Between two printed films of a keyboard's switch membrane, this layer keeps 122 contacts open until a rubber nub, 2.4 mm across, presses one shut. Measured from mid-width and the home row, it matches a plate with corners (−232,−46) (−220,−68) (−74,−68) (−74,−106) (74,−106) (74,−68) (136,−68) (136,−48) (232,−48) (232,32) (220,49) (−220,49) (−232,32) and a tail over x = 76 to 136 back to y = −78.4; it clears 5.2 mm bosses at (−150,−9.5) (−88,−9.5) (−4,−9.5) (−180,59) (−75,66) (71,55) (184,54) (84,9.5) (±229.5,−61) (±142,−93) (±112,−99.5) (±59.5,−77), blades at (−124,43) (−52,43), 3 mm pins at (−210,19) (−107,38.1) (−10,38.1) (57,19) (136,±38.1) (136,−19) (−190,−60.5) (−100,−60.5) (±45,−79) (197.5,−38.1) and 2.5 mm screws at (79.8,−74) (132.2,−74). Contacts follow the key table, the films must touch under rubber strips over x = 83.5 to 128.5, y = −76.5 to −71.5, and 200,000 are needed yearly.

PET sheet, 0.1 mm thick, separates the films while adding only 0.1 mm to the stroke. It is flat and carries no print, so one stamping tool cuts it complete.

Each contact gets a 5 mm hole. That leaves 1.3 mm round the nub, more than the 0.4 mm by which the film can shift on its pins, so the nub never presses on the hole's edge. Holes for bosses and pins have the same 0.4 mm clearance all round, and the outline's corners are rounded by 0.9 mm.

At the tail the films have to meet, so a notch 48 mm wide cuts this layer back to y = −70 mm. That is 1.5 mm in front of the rubber strips, so this layer leaves no step beneath them. Two ears of the tail remain beside the notch and hold the layer on the outer screws.

CAD program (FreeCAD, mm):

```python
"""Spacer film."""

import FreeCAD as App
import Part
from FreeCAD import Vector
from math import asin, cos, radians, sin

U = 19.05
FILM_T = 0.1
LAYER_PLAY = 0.4
LAYER = [(-232, -46), (-220, -68), (-74, -68), (-74, -106), (74, -106), (74, -68), (136, -68), (136, -48), (232, -48),
         (232, 32), (220, 49), (-220, 49), (-232, 32)]
CONTACT_HOLE, TAIL_HOLE, LAYER_CORNER = 5, 2.6, 0.9
MAIN_X, NAV_X, PAD_X = -219, 75, 140.5
F_ROW_Y = -59.2
BULGE_X, BULGE_Y, BULGE_R = MAIN_X + 7.5 * U, 58.8, 935  # front arc of the space row
FRONT_LEAN = 2.4
REAR_LEAN = 1
RUNNER_X = 36
POD_X = 225
POD_Y = -7.5
POD_TURN = 2
BOSS_D = 5.2
FIELD_SCREWS = [(x, -U / 2) for x in (-150, -88, -4)]
RIM_SCREWS = [(-180, 59), (-75, 66), (71, 55), (184, 54), (84, U / 2), (229.5, -61), (-229.5, -61),
              (142, -93), (-142, -93), (59.5, -77), (-59.5, -77)]
TRIM_SCREWS = [(112, -99.5), (-112, -99.5)]
SCREWS = FIELD_SCREWS + RIM_SCREWS + TRIM_SCREWS
F_STEM_Y = F_ROW_Y - 1.3
PIN_D = 3
PINS = [(-210, U), (-107, 2 * U), (-10, 2 * U), (57, U), (136, 2 * U), (136, -U),
        (-190, F_STEM_Y), (-100, F_STEM_Y), (-45, -79), (45, -79), (136, -2 * U), (197.5, -2 * U)]
BOARD_X = 106
BOARD_L = 60
CLAMP_Y = -74
CLAMP_PITCH = 26.2
CLAMP_W = 8.8
NOTCH_L = 48
SPACER_END = -70
BOARD_SCREWS = [(BOARD_X + k * CLAMP_PITCH, CLAMP_Y) for k in (-1, 0, 1)]


def arc_y(apex, radius, x):
    return apex + radius * (1 - cos(asin(x / radius)))


def cap(x, left, right, row, stem=None, crowned=False):
    """The stem of a cap of the block that starts at x; left, right, row and stem are in pitches."""
    middle, y = x + U * (stem or (left + right) / 2), row * U
    if crowned:  # the deep caps of the space row have their stems under the middle of their tops
        rear = (row - 0.5) * U
        y = (rear + REAR_LEAN + arc_y(BULGE_Y, -BULGE_R, middle - BULGE_X) - FRONT_LEAN) / 2
    return middle, y


def pair(left, right, x, y):
    return {left: (-x, y), right: (x, y)}


CAPS = {
    "Tilde key": cap(MAIN_X, -1, 1, -2, stem=0.58),
    "Tab key": cap(MAIN_X, -1, 1.5, -1, stem=0.9),
    "Caps lock key": cap(MAIN_X, -1, 1.75, 0, stem=0.9),
    "Left shift key": cap(MAIN_X, -1, 2.25, 1, stem=1.27),
    "Right shift key": cap(MAIN_X, 12.25, 15, 1),
    "Enter key": cap(MAIN_X, 12.75, 15, -0.5, stem=14.55),
    "Left control key": cap(MAIN_X, -1, 1.5, 2, stem=0.85, crowned=True),
    "Left system key": cap(MAIN_X, 1.5, 2.75, 2, crowned=True),
    "Left alt key": cap(MAIN_X, 2.75, 4, 2, crowned=True),
    "Space bar": cap(MAIN_X, 4, 9.75, 2, crowned=True),
    "Right alt key": cap(MAIN_X, 9.75, 11, 2, crowned=True),
    "Right system key": cap(MAIN_X, 11, 12.25, 2, crowned=True),
    "Menu key": cap(MAIN_X, 12.25, 13.5, 2, crowned=True),
    "Right control key": cap(MAIN_X, 13.5, 15, 2, crowned=True),
    "Pad zero key": cap(PAD_X, 0, 2, 2),
    "Pad enter key": cap(PAD_X, 3, 5, 1.5, stem=3.45),
    "Pad plus key": cap(PAD_X, 3, 5, -0.5, stem=3.42),
    "Pad minus key": cap(PAD_X, 3, 5, -2, stem=3.5),
}
SPACE_X, SPACE_Y = CAPS["Space bar"]
RUNNERS = [(SPACE_X + side * RUNNER_X, SPACE_Y) for side in (-1, 1)]
POD_STEMS = [(POD_X - along * sin(radians(POD_TURN)), POD_Y + along) for along in (31.5, 11, -11, -31.5)]
HOTKEYS = [(side * x, y) for side in (-1, 1) for x, y in POD_STEMS]
WEB_BUTTONS = {"Home": (0, -87), **pair("Search", "Mail", 31.2, -86)}
MEDIA = {**pair("Stop", "Quieter", 22.5, -98.8), **pair("Previous", "Mute", 68, -91)}
PLAYER = {"Play": (0, -99.8), **pair("Next", "Louder", 44.5, -95.5)}
STRIPS = WEB_BUTTONS | MEDIA | PLAYER
PLAIN_RUNS = [(MAIN_X, 1, -2, 14), (MAIN_X, 1.5, -1, 12), (MAIN_X, 1.75, 0, 11), (MAIN_X, 2.25, 1, 10),
              (NAV_X, 0, -2, 3), (NAV_X, 0, -1, 3), (NAV_X, 1, 1, 1), (NAV_X, 0, 2, 3),
              *[(PAD_X, 0, row, 3) for row in (-2, -1, 0, 1)], (PAD_X, 2, 2, 1)]
F_RUNS = [(MAIN_X, 0, 1), (MAIN_X, 2, 4), (MAIN_X, 6.5, 4), (MAIN_X, 11, 4), (NAV_X, 0, 3)]
PLAIN_STEMS = [(x + (left + k + 0.5) * U, row * U) for x, left, row, count in PLAIN_RUNS for k in range(count)]
F_STEMS = [(x + (left + k + 0.5) * U, F_STEM_Y) for x, left, count in F_RUNS for k in range(count)]
DOMES = [*CAPS.values(), *HOTKEYS, *PLAIN_STEMS, *F_STEMS, *STRIPS.values()]


def holes(points, diameter):
    return [Part.makeCylinder(diameter / 2, FILM_T, Vector(x, y, 0)) for x, y in points]


tail = Part.makeBox(BOARD_L, 2 * CLAMP_W, FILM_T, Vector(BOARD_X - BOARD_L / 2, CLAMP_Y - CLAMP_W / 2, 0))
notch = Part.makeBox(NOTCH_L, 2 * CLAMP_W, FILM_T, Vector(BOARD_X - NOTCH_L / 2, SPACER_END - 2 * CLAMP_W, 0))

outline = Part.makePolygon([Vector(x, y, 0) for x, y in LAYER + LAYER[:1]])
film = Part.Face(outline).extrude(Vector(0, 0, FILM_T))
film = film.fuse(tail).cut(notch).removeSplitter()
film = film.makeFillet(LAYER_CORNER, [edge for edge in film.Edges if edge.BoundBox.ZLength > FILM_T / 2])

result = film.cut(
    holes(SCREWS + RUNNERS, BOSS_D + 2 * LAYER_PLAY)
    + holes(PINS, PIN_D + 2 * LAYER_PLAY)
    + holes(BOARD_SCREWS, TAIL_HOLE)
    + holes(DOMES, CONTACT_HOLE)
)
Part.show(result)
```
